We need the seat for a small air check valve, as a separate piece that can be replaced; 40 a year.

It goes into an 18 mm bore with a 0.7 mm chamfer at its mouth. Above the mouth the hole widens to 21 mm. With z = 0 at the mouth, a screwed cap presses down at z = 3.5. Air comes from below, and the bore's floor is at z = -10. The poppet has a 90 degree cone on a head 8 mm in diameter. It should seal on a circle of 5.5 mm, 7 mm below the cap, and lifts 1.5 mm. Air leaves through four 3 mm holes in the cap on an 11 mm circle.

Up to 7 bar is locked in above the seat and must leak neither through nor round it. The air is clean and carries oil mist.

The cap has to hold the seat down, so I give it a flange of 20.6 mm, 3.5 mm thick, that rests on the bore's mouth. Below it, a 17.96 mm body carries an O-ring, which stops air going round.

The sealing edge is where a reamed 5.5 mm port meets a flat floor. It is left sharp, so the poppet's cone touches along a narrow line. The floor is 1.5 mm thick and puts the edge 7 mm below the cap.

Above it the seat is a cup, 11 mm wide at the floor and 14 mm at the top. That gives air a way round the 8 mm head and uncovers the cap's four holes fully. About 1.9 mm of wall remains between cup and O-ring groove.

Brass turns cleanly to a sharp edge and doesn't rust in damp air. The piece is turned from both ends.

The part in CadQuery (millimetres):

```python
"""Valve seat. z = 0 at its inlet face."""

import cadquery as cq

EDGE = 0.5  # broken edge
SLIP = 0.04  # play of spigots and sliding fits, off the shaft
SEAT_ORING = (15.5, 1.5)
GLAND_DEEP = {5.3: 4.55, 2.65: 2.1, 2: 1.6, 1.8: 1.4, 1.5: 1.15}
GLAND_WIDE = {5.3: 6.2, 2.65: 3.6, 2: 2.8, 1.8: 2.5, 1.5: 2}
VALVE_BORE = 18
VALVE_SEAT_L = 8.5
VALVE_SEAT_T = 1.5
VALVE_FLANGE_D = 20.6
VALVE_FLANGE_T = 3.5
VALVE_PORT_D = 5.5
VALVE_ROOM_D = 14
VALVE_HOLE_CIRCLE = 11


def groove(d, z, width, root):
    """Corners of a groove in the diameter d, in rising z."""
    return (d, z - width / 2), (root, z - width / 2), (root, z + width / 2), (d, z + width / 2)


def oring_groove(d, z, ring):
    return groove(d, z, GLAND_WIDE[ring[1]], d - 2 * GLAND_DEEP[ring[1]])


body, flange = VALVE_BORE - SLIP, VALVE_SEAT_L - VALVE_FLANGE_T

# Half the section, as (diameter, z)
corners = [
    (VALVE_PORT_D, 0),
    (body - EDGE, 0),
    (body, EDGE / 2),
    *oring_groove(body, flange / 2, SEAT_ORING),
    (body, flange),
    (VALVE_FLANGE_D, flange),
    (VALVE_FLANGE_D, VALVE_SEAT_L - EDGE),
    (VALVE_FLANGE_D - 2 * EDGE, VALVE_SEAT_L),
    (VALVE_ROOM_D, VALVE_SEAT_L),
    (VALVE_HOLE_CIRCLE, VALVE_SEAT_T),
    (VALVE_PORT_D, VALVE_SEAT_T),
]

seat = (
    cq.Workplane("XZ")
    .polyline([(d / 2, z) for d, z in corners])
    .close()
    .revolve(360, (0, 0), (0, 1))
)

result = seat
```
